We need 300 a year of a bracket that joins a tipping deck's hinge to the hull of a tracked carrier; two share the load. Measured from the hinge axis, the hull's front wall is 30 mm behind; it is upright up to 28 mm below the axis and leans back 35° above that. The bracket holds a welded boss, 40 mm across and 32 long, and must stay within the 40 mm gap of the deck's fork, which swings 60° about it. If the load snags while the ram lifts, each bracket is pulled forward with 9 kN and up with 2 kN.

The pull lies in one upright plane, so a single flat plate set edge-on to the wall carries it. It is 8 mm S355, laser-cut, and takes a fifth of the fork's gap.

The pull acts just above the top of the wall joint, so the joint has to be tall. The plate follows the upright wall from 93 mm below the axis to the bend, then 30 mm up the leaning part, about 90 mm in height. At its middle, 9 kN × 48 mm = 432 Nm gives 40 MPa in bending, plus 13 MPa of direct pull.

The plate narrows to 8 mm at the bottom. At the top the plate is cut to the boss's radius and cradles about 165° of it, which locates the boss for welding and gives almost 58 mm of seam on each face.

CAD program (OpenSCAD, mm):

```openscad
// Hinge lug.
//
// y runs to the rear from the deck's front edge, z up from the ground; the hinge axis lies at y = 15, z = 343.

$fn = 96;

PLATE = 8;
NOSE_Y = 45;
BROW_Z = 315;
BROW_ANGLE = 35;
HINGE_Y = 15;
HINGE_Z = 343;
BOSS_D = 40;

function polar(centre, radius, angle) = centre + radius * [cos(angle), sin(angle)];

// A point on the hull's leaning brow, measured up its slope.
function brow(up) = polar([NOSE_Y, BROW_Z], up, 90 - BROW_ANGLE);

boss = [HINGE_Y, HINGE_Z];

module lug() {
    rotate([90, 0, 90])
        linear_extrude(height = PLATE, center = true)
            polygon(concat(
                [[NOSE_Y, 250], [NOSE_Y, BROW_Z], brow(30)],
                // the hollow that seats the boss
                [for (a = [40 : -360 / $fn : -125]) polar(boss, BOSS_D / 2, a)],
                [[NOSE_Y - 8, 250]]
            ));
}

lug();
```
